The carriage holds a camera shelf on a vertical slide bar and is clamped by a hand knob. Datums: the shelf's underside and the bar's front face.

- Bar: 31.75 mm wide, 6.35 thick, with an 8 mm slot down its middle.
- Shelf: 4.8 mm thick, with four 3.7 mm holes. Two lie 4.8 mm in front of the face, 12 mm either side of centre. Two lie 3.2 mm behind it, 19.05 mm either side. The 6-32 screws reach 7.9 mm below the underside.
- Knob: 4.8 mm steel stud, 19.2 mm below the shelf. The knob's 12 mm neck bears on the carriage.
- The stud's nut sits behind the bar. Its boss, 14 × 7.9 mm with round ends, stands 1.7 mm out of the slot. The carriage must keep it from turning.
- Load: 26.7 N, 76 mm in front of the face. Tilted sideways, the camera twists the carriage about the stud with 2.3 N m.
- Dry use, indoors and out. 500 a year.

The camera's weight tries to tip the carriage off the bar at the top. I let a tongue run 7 mm past the stud, so that its toe props the load. The stud must then pull about 26.7 × 76 / 7 = 290 N, which a hand-tightened knob can give.

The part is milled from 6061-T6: a crossbar 44.45 mm wide, 10.3 high and 9.5 thick, with the 16 mm tongue below it. Two cheeks, 6.3 mm thick, reach back along the bar's edges with 0.1 mm of play and steady the carriage against twisting.

An 8 mm keyway, 2 mm deep, takes the nut's boss and keeps it from turning. The boss stays 0.3 mm off its floor, so the knob squeezes the bar and not the nut. The keyway is open at the toe.

Two of the shelf's threads lie in the crossbar and two in the cheeks. Outline, channel and keyway come from one set-up, and a jig places the threads. Black anodising finishes it.

CAD program (FreeCAD, mm):

```python
"""Carriage. z = 0 rides on the slide's face; the cheeks stand beside it, and the keyway holds the nut against turning."""

import math

import FreeCAD as App
import Part
from FreeCAD import Vector

IN = 25.4
EDGE = 0.3  # broken edges
LEAD_IN = 0.4
SCREW_D = 3.5
SLIDE_W = 1.25 * IN
SLIDE_T = IN / 4
SLOT_W = 8
NUT_L, NUT_PLAY = 14, 0.2
KEYWAY_DEPTH = 2
SHELF_TOP, KNOB_Z = -29.4, -53.4
SHELF_T = 3 / 16 * IN
CARRIAGE_W, CARRIAGE_H, CARRIAGE_T = 1.75 * IN, 10.3, 3 / 8 * IN
TONGUE_BLEND, TOE, TOE_R = 6.35, 7, 3  # the toe props the shelf's overhang against the knob's pull
TONGUE_W, GUIDE_PLAY = 16, 0.1  # of the cheeks on the slide, and of the nut in slot and keyway; anodising takes up a quarter of it
KNOB_DROP = SHELF_TOP - SHELF_T - KNOB_Z
SHELF_SCREW_X, SHELF_SCREW_Y = -SLIDE_T - CARRIAGE_T / 2, 12
FORK_SCREW_X, FORK_SCREW_Y = -SLIDE_T / 2, 0.75 * IN
STUD_HOLE_D = 5.1
SHELF_HOLES = [(x, side * y) for x, y in ((SHELF_SCREW_X, SHELF_SCREW_Y), (FORK_SCREW_X, FORK_SCREW_Y)) for side in (-1, 1)]


def carriage_outline():
    """Seen along the knob's stud, with +x down the slide from the shelf's underside."""
    end = KNOB_DROP + TOE
    w = TONGUE_W / 2
    c = math.sqrt(0.5)
    corner = Vector(0, CARRIAGE_W / 2, 0)
    shoulder = Vector(CARRIAGE_H, CARRIAGE_W / 2, 0)
    blend_start = Vector(CARRIAGE_H, w + TONGUE_BLEND, 0)
    blend_mid = Vector(CARRIAGE_H + TONGUE_BLEND * (1 - c), w + TONGUE_BLEND * (1 - c), 0)
    blend_end = Vector(CARRIAGE_H + TONGUE_BLEND, w, 0)
    toe_start = Vector(end - TOE_R, w, 0)
    toe_mid = Vector(end - TOE_R * (1 - c), w - TOE_R * (1 - c), 0)
    toe_end = Vector(end, w - TOE_R, 0)
    half = [
        (corner, shoulder),
        (shoulder, blend_start),
        (blend_start, blend_mid, blend_end),
        (blend_end, toe_start),
        (toe_start, toe_mid, toe_end),
    ]
    other_half = [[Vector(p.x, -p.y, 0) for p in reversed(points)] for points in reversed(half)]
    toe = (toe_end, other_half[0][0])
    top = (other_half[-1][-1], corner)
    edges = []
    for points in half + [toe] + other_half + [top]:
        curve = Part.Arc(*points) if len(points) == 3 else Part.LineSegment(*points)
        edges.append(curve.toShape())
    return Part.Face(Part.Wire(edges))


def keyway_outline():
    """Round the upper end of the nut's boss, and open at the toe."""
    top = KNOB_DROP - NUT_L / 2 - NUT_PLAY
    r = SLOT_W / 2
    a, b = Vector(top + r, -r, 0), Vector(top + 2 * NUT_L, -r, 0)
    c, d = Vector(top + 2 * NUT_L, r, 0), Vector(top + r, r, 0)
    return Part.Face(Part.Wire([
        Part.LineSegment(a, b).toShape(),
        Part.LineSegment(b, c).toShape(),
        Part.LineSegment(c, d).toShape(),
        Part.Arc(d, Vector(top, 0, 0), a).toShape(),
    ]))


carriage = carriage_outline().extrude(Vector(0, 0, -CARRIAGE_T))

guide_w = SLIDE_W + GUIDE_PLAY
cheek_w = (CARRIAGE_W - guide_w) / 2
cheeks = [Part.makeBox(CARRIAGE_H, cheek_w, SLIDE_T, Vector(0, y, 0)) for y in (-CARRIAGE_W / 2, guide_w / 2)]
carriage = carriage.multiFuse(cheeks).removeSplitter()

lead_in = [e for e in carriage.Edges
           if abs(e.CenterOfMass.z - SLIDE_T) < 0.01 and abs(e.CenterOfMass.y) < SLIDE_W / 2 + 1]
carriage = carriage.makeChamfer(LEAD_IN, lead_in)

carriage = carriage.cut(keyway_outline().extrude(Vector(0, 0, -KEYWAY_DEPTH)))
mouth = [e for e in carriage.Edges
         if abs(e.CenterOfMass.z) < 0.01
         and CARRIAGE_H < e.CenterOfMass.x < KNOB_DROP + TOE - EDGE
         and abs(e.CenterOfMass.y) < SLOT_W / 2 + 0.01]
carriage = carriage.makeChamfer(EDGE, mouth)

holes = [Part.makeCylinder(STUD_HOLE_D / 2, CARRIAGE_T + 2, Vector(KNOB_DROP, 0, -CARRIAGE_T - 1))]
for x, y in SHELF_HOLES:
    holes.append(Part.makeCylinder(SCREW_D / 2, CARRIAGE_H + TONGUE_BLEND, Vector(0, y, SLIDE_T + x), Vector(1, 0, 0)))
carriage = carriage.cut(holes)

result = carriage
Part.show(result)
```
